A laser cutting table carries its sheets on 80 upright steel strips, which burn away and are changed by hand. This part keeps them upright and at their pitch. Four of them run along the table, 500 mm apart.

1. It stands on six cross tubes with centres at 0, 656, 1312, 1968, 2624 and 3280 mm. Each has a flat top 60 mm wide; heights count from there.
2. The strips are 3 mm thick and 100 mm high. The first is at -5 mm and the rest follow at 41 mm pitch. Their undersides lie at 70 mm, the roots of their teeth at 145 and the tips at 170, where the beam cuts.
3. Strips crusted with slag must still lift out.
4. One strip may press down with 1300 N anywhere.
5. Other covers stand at -50 and 3275 mm.
6. 600 a year.

The part needs 80 accurate slots in a row over 3.3 m, so I laser-cut it from 4 mm S235 plate and weld it to the tubes.

It is 3318 long and 120 high. The slots start at 70, where the strips rest, and are open at the top, so they hold the lower 50 mm of each strip. They are 3.6 wide: 0.6 of play lets a dirty strip come out. The top edge stays 25 below the tooth roots and 50 below the tips, away from the beam.

The slots leave a solid band 70 high to carry the load. Between the flats of two tubes it spans 596 mm: 1300 x 596 / 4 = 194,000 N mm, over 4 x 70^2 / 6 = 3267 mm3, gives 59 MPa. That is a quarter of the yield stress. The ends keep 5 and 2 mm from the covers.

The part in CadQuery (millimetres):

```python
"""Comb. The brief's zero, the first tube's centre at the height of its flat top, is here at x = 105, z = 520."""

import cadquery as cq

UPPER_Z = (420, 620)
CROSS = 100
SLAT_COUNT, SLAT_PITCH, SLAT_FIRST, SLAT_T = 80, 41, 100, 3
SLAT_Z = (590, 690)
COMB_X = (60, 3378)
COMB_TOP = 640
COMB_T = 4
COMB_PLAY = 0.6

# outline of the comb, with the slots open at the top
points = [(COMB_X[0], COMB_TOP), (COMB_X[0], UPPER_Z[0] + CROSS), (COMB_X[1], UPPER_Z[0] + CROSS), (COMB_X[1], COMB_TOP)]
for i in reversed(range(SLAT_COUNT)):
    x = SLAT_FIRST + i * SLAT_PITCH
    left, right = x - (SLAT_T + COMB_PLAY) / 2, x + (SLAT_T + COMB_PLAY) / 2
    points += [(right, COMB_TOP), (right, SLAT_Z[0]), (left, SLAT_Z[0]), (left, COMB_TOP)]

result = cq.Workplane("XZ").polyline(points).close().extrude(COMB_T / 2, both=True)
```
